- Body of a child's magnetic pen. Two of these pieces make one barrel: 400,000 a year.
- Datum: the barrel's nose, measured backward along the axis.
- Steel nib: 3 in diameter, 3 mm showing; its head, 5 across and 1.2 thick, with its edges rounded 0.2, ends at 6.2.
- Neodymium magnet 5×5 directly behind the head. A child must never get it out, by pulling (90 N), twisting or dropping.
- A 1.8 cord leaves at the rear, with a 4.8 knot inside.
- Storage: saddles 8.7 wide at 42.5 and 95; spring lips 7.7 apart at 38 and 99.5; trough 14 wide, from −5 to 116, floor 5.5 below the axis; in it a round finger bowl, 26.8 across, at 61.5, floor 8.5 below the axis.
- Small fingers grip it near the nose. Tools open straight.

The magnet has to go in during assembly and never come out, so the barrel is split lengthwise and welded by ultrasound. ABS welds well. Behind the magnet's chamber the wall is an even 1.5 mm.

Each half has a tongue, 0.5 mm thick and 0.6 high, on one edge and a groove on the other. Turned round, it fits its twin, so one cavity shape serves both. A pointed ridge, 0.3 mm high, starts the melt.

The nib's head and the magnet share a chamber 5.2 mm across. In front is a shoulder with a 3.1 mm hole, behind a 1.8 mm wall. At 90 N on the nib the shoulder bears about 10 MPa.

The grip is 11 mm across. Behind it the barrel narrows to 8.5, which gives 0.1 mm of side play in the saddles and 0.4 mm of hold behind each lip. A 2.2 mm hole at the rear passes the cord but not its knot.

The part in CadQuery (millimetres):

```python
"""Pen barrel. One of two like halves, as moulded. The ridge on its tongue melts on the floor of the other's groove and fills the play"""

import math
import cadquery as cq

wall = 1.8
slope = 1
soft_r = 0.8
pen_l = 106.5
pen_d = 11
shank_d = 8.5
pen_nose_d = 6.5
pen_wall = 1.5
pen_end_r = 3
pen_cone, pen_grip_end, shank_start, seam_t, seam_h, seam_play = 15, 25, 33, 0.5, 0.6, 0.05
ridge_w, ridge_h, ridge_angle = 0.4, 0.3, 60                 # energy director on the pen's tongue
nib_d = 3
nib_l = 9.2
nib_out = 3
nib_head_h = 1.2
core_d = 5
core_l = 5
cord_hole = 2.2


def lean(height, angle=slope):
    return height * math.tan(math.radians(angle))


def pen_outline(grow=0):
    """One side of the pen: nose, grip, and a slim shank that leaves room for fingers in the bowl."""
    nose = (pen_nose_d / 2 + grow, 0)
    end = (shank_d / 2 + grow, pen_l + grow)
    return (
        cq.Sketch()
        .polygon([(0, 0), nose, (pen_d / 2 + grow, pen_cone), (pen_d / 2 + grow, pen_grip_end),
                  (shank_d / 2 + grow, shank_start), end, (0, pen_l + grow), (0, 0)])
        .vertices("not (<Y or >Y)").fillet(25).reset()
        .vertices(cq.selectors.NearestToPointSelector((*end, 0))).fillet(pen_end_r + grow).reset()
        .vertices(cq.selectors.NearestToPointSelector((*nose, 0))).fillet(soft_r).reset()
    )


def seam(grow=0):
    """The tongue along one edge of a half, or with grow the groove along the other."""
    y0, y1 = pen_end_r - grow, pen_l - pen_end_r - 1 + grow
    outer = cq.Workplane("XZ").placeSketch(pen_outline(grow - (pen_wall - seam_t) / 2)).extrude(seam_h)
    inner = cq.Workplane("XZ").placeSketch(pen_outline(-grow - (pen_wall + seam_t) / 2)).extrude(seam_h)
    band = cq.Workplane("XZ").moveTo(0, (y0 + y1) / 2).rect(pen_d, y1 - y0).extrude(seam_h)
    return outer.cut(inner).intersect(band)


def ridge():
    """A sharp ridge swept along the middle of the tongue, then cut flat on top and sloped at its ends."""
    middle = (shank_d - pen_wall) / 2
    path = cq.Wire.makePolygon([
        cq.Vector(middle, 0, pen_l),
        cq.Vector(middle, 0, shank_start),
        cq.Vector((pen_d - pen_wall) / 2, 0, pen_grip_end),
        cq.Vector((pen_d - pen_wall) / 2, 0, pen_cone),
        cq.Vector((pen_nose_d - pen_wall) / 2, 0, 0),
    ]).fillet(25)
    tip = seam_h + ridge_w / 2 / math.tan(math.radians(ridge_angle / 2))
    half_w = lean(tip, ridge_angle / 2)
    sharp = (
        cq.Workplane("XY", origin=(middle, 0, pen_l))
        .polyline([(-half_w, 0), (0, -tip), (half_w, 0)]).close()
        .sweep(path)
    )

    inset = (seam_t - ridge_w) / 2
    z0, z1 = pen_end_r + inset, pen_l - pen_end_r - 1 - inset
    run = lean(ridge_h, ridge_angle / 2)
    ends = (
        cq.Workplane("YZ")
        .polyline([(-seam_h, z0), (-seam_h, z1), (-seam_h - ridge_h, z1 - run), (-seam_h - ridge_h, z0 + run)]).close()
        .extrude(pen_d)
    )
    return sharp.intersect(ends)


# The nib's hole, the chamber that shuts nib and magnet in both ways, the room behind its back wall, and the cord's hole
shoulder, end = nib_l - nib_out - nib_head_h, nib_l - nib_out + core_l + 0.1
chamber = (
    cq.Workplane("XY").circle((nib_d + 0.1) / 2).extrude(shoulder)
    .faces(">Z").workplane().circle((core_d + 0.2) / 2).extrude(end - shoulder)
)
room = (
    cq.Workplane("XZ")
    .placeSketch(
        pen_outline(-pen_wall)
        .polygon([(0, 0), (pen_d, 0), (pen_d, end + wall + lean(pen_d)), (0, end + wall), (0, 0)], mode="s")
    )
    .revolve(180, (0, 0, 0), (0, 1, 0))
)
cord = cq.Workplane("XY", origin=(0, 0, pen_l - pen_end_r)).circle(cord_hole / 2).extrude(pen_end_r)

barrel = (
    cq.Workplane("XZ")
    .placeSketch(pen_outline())
    .revolve(180, (0, 0, 0), (0, 1, 0))
    .cut(room)
    .cut(chamber)
    .cut(cord)
    .union(seam())
    .union(ridge())
    .cut(seam(seam_play).rotate((0, 0, 0), (0, 0, 1), 180))
)

result = barrel
```
